Under the table of a sewing machine hangs the unit that turns the hook. It must sit square to the needle within hundredths of a millimetre, but the frame above it is welded and not that true. Design the seat between them; a machine has two.

- x runs along the frame from the needle's axis, y from the middle of the seat.
- Above: a welded steel box tube along x, 60 mm wide with a 5 mm wall and 8 mm corner radii, its underside 20 mm above the hook unit's plate.
- Below: the unit's plate with a 1 mm peelable shim washer on it at each screw. Its M8 screws come up at x = -45 and 55, y = 0, through 10 mm holes that let the unit be centred under the needle. A 6 mm dowel at x = 41, y = 13 then keeps it there.
- A cross tube's face stands at x = -60.
- Each seat carries half of a 15 kg unit and 150 N sideways when the unit turns.
- 300 a year.

The seat has to be welded to the tube and still end up flat, so I make it from S235 plate and machine it after welding. It is plasma-cut from 20 mm plate and faced to 19 mm, which fills the 20 mm gap less the shim.

It is 40 mm wide, because the tube's corner radii leave only 44 mm flat. It runs from x = -58 to 68, which clears the cross tube by 2 mm and leaves 13 mm beyond each screw's centre.

The loads are small, so the thickness serves the threads: 19 mm gives an M8 screw more than twice its diameter of grip, where the tube's wall alone would not. The dowel hole is 0.03 mm under 6 mm for a press fit. The screw holes are drilled and tapped after welding, since they would shift with the frame. The dowel hole waits until the unit is centred under the needle and shimmed square, and is then drilled and reamed in line with the plate's; made any sooner, it would pin the unit out of line.

The part in CadQuery (millimetres):

```python
"""Hook pad."""

import cadquery as cq

TUBE = 60
FRONT_X = -90
HOOK_PAD_T = 19
PRESS = 0.03

HOOK_PLATE_HOLES_X = (-45, 55)
PAD_DOWEL = (41, 13)


def make_hook_pad():
    x0, x1 = FRONT_X + TUBE / 2 + 2, 68
    return (                                           # carries the hook unit
        cq.Workplane("XY")
        .center((x0 + x1) / 2, 0)
        .rect(x1 - x0, 40)
        .extrude(HOOK_PAD_T)
        .edges("|Z")
        .fillet(4)
        .cut(
            cq.Workplane("XY")
            .pushPoints([(x, 0) for x in HOOK_PLATE_HOLES_X])
            .circle(8 / 2)
            .extrude(HOOK_PAD_T)
        )
        .cut(
            cq.Workplane("XY")
            .pushPoints([PAD_DOWEL])
            .circle((6 - PRESS) / 2)
            .extrude(HOOK_PAD_T)
        )
    )


result = make_hook_pad()
```
